Between the two steel flanges of a turbomolecular pump's casing goes a round wall that keeps air out of a vacuum below 5e-6 Pa and ties the flanges together. Heights count from the lower flange's top face: that flange has a 424 mm bore, the upper flange's edge is at 217.5 mm, a flat-backed block for a heater's connector is welded to the outside at 189 mm, aluminium rings 422 mm across must slide through freely, and screw washers on the lower flange reach in to a diameter of 440 mm. Eight screws pull the wall lengthwise with 8 × 7.5 = 60 kN, the air presses on it with 0.1 MPa, it is baked at 80 C, and the rotor inside stores an estimated 163 kJ (½ × 0.163 kg m² × 1,414² rad/s) that a burst would release; we build 200 pumps a year.

This is a plain tube of 304, which welds well to the flanges and stays clean in high vacuum. At 200 a year I have plate cut by laser and rolled.

Welding pulls a rolled tube out of round, so the plate starts thicker than the finished wall. After the flanges are welded on, tube and lower flange are bored together to 424 mm. That leaves 1 mm all round the 422 mm rings.

The finished wall is 5 mm. The screws' pull makes 60,000/(π × 429 × 5) = 9 N/mm² in it, and the air pressure 0.1 × 217/5 = 4 N/mm², so neither decides the thickness. Nor does buckling under the air: even without the flanges' support, the tube would stand 2.2 × 193,000 × (5/429)³ = 0.67 MPa from outside, over six times the air's 0.1 MPa. The 5 mm keeps the tube stiff for boring and gives the connector's block a solid wall to be welded to. Whether it also contains a burst rotor is still to be tested.

The outside is then 434 mm, which clears the screw washers by 3 mm.

The part in CadQuery (millimetres):

```python
"""Shell. Rolled from thicker plate, and bored with the flanges after welding."""

import cadquery as cq

FOOT_H = 32
LEG_L = 148
BASE_T = 24
INLET_H = 43.5
CASING_D = 434
CASING_WALL = 5
CASING_H = 291
CASING_BORE = CASING_D - 2 * CASING_WALL
FLANGE_T = 23
CASING_GAP = 1  # the flange stands clear of the base, so that its screws clamp the stator stack: 60 kN at 15 Nm
STUB = 6
Z_BASE = FOOT_H + LEG_L
Z_FLANGE = Z_BASE + BASE_T + CASING_GAP
Z_SHELL = Z_FLANGE + FLANGE_T
Z_TOP = Z_BASE + BASE_T + CASING_H
Z_INLET = Z_TOP - INLET_H
SHELL_H = Z_INLET - STUB - Z_SHELL

shell = (
    cq.Workplane("XY")
    .circle(CASING_D / 2)
    .circle(CASING_BORE / 2)
    .extrude(SHELL_H)
)

result = shell
```
